Current in the meter is measured by ring coils, each round a straight 3.2 x 1.5 mm bar, and each coil needs an insulating holder in which it is set with poured resin. The coil is 13.2 mm outside, 6.8 mm inside and 6.6 mm long, and its two wire ends go to 1 mm round pins, 5 mm apart, soldered into a board whose back lies 10.8 mm in front of the bar's axis; the pins reach 3 mm past that face. The bars are 18 mm apart, the case floor is 9.5 mm behind their axis, and terminal ribs begin 7.7 mm along the bar from the row of pins. Between bar and coil the insulation must take a 6 kV impulse, and at three a meter we need 120,000 a year.

Resin has to be poured round the coil, so the holder is a cup, open at one end, with a tube up the middle for the bar. It is moulded in glass-filled PBT, which stands the soldering of its pins.

The tube's bore is 4 mm at its narrowest, and the bar measures 3.5 mm across its corners. Its 0.9 mm wall separates bar and coil: 6/0.9 = 6.7 kV/mm in the impulse, to be proved by test. The outside is 16 mm wide, which leaves 2 mm between neighbours and about 0.5 mm of resin round the coil. Three pips lift the coil 0.5 mm so that resin runs under it. At 9.6 mm high, the cup has 1.6 mm left above the coil.

Toward the board the round wall becomes a flat foot, 1.5 mm thick, with the pins moulded in. Inside, 1.5 mm of each pin lies bare on a small bed, where the wire end is soldered before pouring.

The model, in build123d:

```python
"""CT cup, standing on its closed end at z = 0: the bar's axis is Z, the board lies toward +Y, and the row of pins is at z = 7.

BAR_Z and MAIN_Z are places in the meter, measured forward from its back."""

from build123d import *

DRAFT = 0.5
BOARD_T = 1.6
BAR_Z = 17
TAIL = 3
MAIN_Z = 29.4
MAIN_BACK = MAIN_Z - BOARD_T
CUP_D = 16
CUP_H = 9.6
CUP_T = 0.9
CUP_SOLE = 1.5
CUP_BORE = 4
POT_BED = 0.5
COIL_OUT = 13.2
COIL_IN = 6.8
PIN_D, PIN_L, PIN_BED, PIN_PITCH = 1, 6, (1.8, 3.6), 5
CUP_FOOT = MAIN_BACK - BAR_Z
CT_PIN_Y, CT_PIN_Z = CUP_FOOT + TAIL - PIN_L, 7
CUT = Mode.SUBTRACT


def level(root, tip):
    return Plane((0, 0, root), x_dir=(1, 0, 0), z_dir=(0, 0, tip - root))


class Block(BasePartObject):
    """A rectangular boss or pocket, drafted from its root to its tip."""

    def __init__(self, width, height, root, tip, bevel=0, radius=0, mode=Mode.ADD):
        with BuildPart() as block:
            with BuildSketch() as outline:
                Rectangle(width, height)
                if bevel:
                    chamfer(outline.vertices(), bevel)
                if radius:
                    fillet(outline.vertices(), radius)
            extrude(amount=abs(tip - root), taper=DRAFT)
        super().__init__(level(root, tip) * block.part, mode=mode)


class Peg(BasePartObject):
    """A round boss or hole, drafted from its root to its tip."""

    def __init__(self, tip_d, root, tip, mode=Mode.ADD):
        length = abs(tip - root)
        super().__init__(Solid.make_cone(tip_d / 2 + length / 100, tip_d / 2, length, level(root, tip)), mode=mode)


def cup_room(wall=CUP_T, sole=CUP_SOLE):
    """The cup's outline inside its walls, round with a flat foot, drafted from its mouth."""
    with BuildPart() as room:
        with BuildSketch(level(CUP_H, 0)):
            Circle(CUP_D / 2 - wall)
            Rectangle(CUP_D - 2 * wall, CUP_FOOT - sole, align=(Align.CENTER, Align.MAX))
        extrude(amount=CUP_H - wall, taper=DRAFT)
    return room.part


def cup_posts():
    """The tube for the bar, three pips that let the resin run under the coil, and a bed under each pin's bare end."""
    with BuildPart() as posts:
        Peg(CUP_BORE + 2 * CUP_T, CUP_T, CUP_H)
        with PolarLocations((COIL_OUT + COIL_IN) / 4, 3, 90):
            Peg(PIN_D, CUP_T, CUP_T + POT_BED)
        with Locations((0, CT_PIN_Y + PIN_D)), GridLocations(PIN_PITCH, 1, 2, 1):
            Block(*PIN_BED, CUP_T, CT_PIN_Z)
    return posts.part


def ct_pins():
    with BuildPart() as pins:
        with BuildSketch(Plane.XZ.offset(-CT_PIN_Y)), Locations((0, CT_PIN_Z)), GridLocations(PIN_PITCH, 1, 2, 1):
            Circle(PIN_D / 2)
        extrude(amount=-PIN_L)
    return pins.part


with BuildPart() as cup:
    add(cup_room(0, 0))
    add(cup_room(), mode=CUT)
    add(cup_posts())
    Peg(CUP_BORE, 0, CUP_H, mode=CUT)
    add(ct_pins(), mode=CUT)

result = cup.part
```
